Dust and oily exhaust must stay out of a servo's gear room, and grease must stay in. This part seals the joint between two flat metal case faces.

Both faces are 40 × 20 mm with 1 mm corner radii. Taking their centre as datum, a locating lip stands inside the joint: 38.36 × 18.36 mm, corners cut off at |x|+|y| = 22.37 mm and rounded to about 3 mm. Four M2 screws pass at (±17.5, ±7.5). When they are tight, the metal parts bottom and leave a gap of 0.4 mm all round. The case gets up to about 80 °C. The case passes through a frame opening 20.5 mm wide, so the part may bulge out of the joint by 0.25 mm at most. We need 7,000 a year.

The metal sets the gap, so only the free thickness decides the squeeze: 0.5 mm closed to 0.4 mm is a fifth. NBR stands grease, oil and 80 °C.

The outline follows the case's sides outside and the lip inside, with an opening of 38.4 × 18.4 mm. That leaves sides only 0.8 mm wide. Squeezed, they grow to 0.8 × 0.5 / 0.4 = 1.0 mm and bulge outward by about 0.2 mm, as the lip blocks the inside. Full corners, with four Ø2.2 mm holes to let the screws through, would bulge too far: each would hold about 24.5 mm² of rubber, which grows by a quarter, or 6.1 mm². The play round screw and lip would take up 0.8 mm², and the rest would come out along 13 mm of outer edge, about 0.4 mm on average where 0.25 mm is allowed. So the outer corners are cut off at |x|+|y| = 23.4 mm: this leaves a strip 0.7 mm wide that passes inside the screws, needs no holes and bulges only within the case's corners. The ends of each cut are rounded to 3.9 mm, because sharp ones would leave the strip 1.1 mm wide at the case's edge. The lip holds the frame in place during assembly.

A flat shape is die-cut from sheet in one stroke, with no mould. The die is machined from solid, because bent steel rules cannot stand 0.7 to 0.8 mm apart.

The part in CadQuery (millimetres):

```python
"""Upper gasket."""

import cadquery as cq

CASE_L, CASE_W = 40, 20
GASKET_T = 0.5  # free: the lips bottom in their rebates when it is squeezed by a fifth
RIM = 0.8
REBATE_CUT, REBATE_R = 22.4, 3.1  # corners are cut off at x + y = REBATE_CUT, inside the screws
OUTER_CUT = 23.4  # the outer corners are cut off inside the screws too: full ones would bulge out of the joint too far


def octagon(end, width, cut, radius):
    """A rectangular plate whose corners are cut off at x + y = cut and rounded."""
    x, y = end, width / 2
    half = [(x, x - cut), (x, cut - x), (cut - y, y), (y - cut, y)]
    return (
        cq.Workplane("XY", origin=(0, 0, -GASKET_T / 2))
        .polyline(half + [(-u, -v) for u, v in half])
        .close()
        .extrude(GASKET_T)
        .edges("|Z")
        .fillet(radius)
    )


rebate = octagon(CASE_L / 2 - RIM, CASE_W - 2 * RIM, REBATE_CUT, REBATE_R)

result = octagon(CASE_L / 2, CASE_W, OUTER_CUT, REBATE_R + RIM).cut(rebate)
```
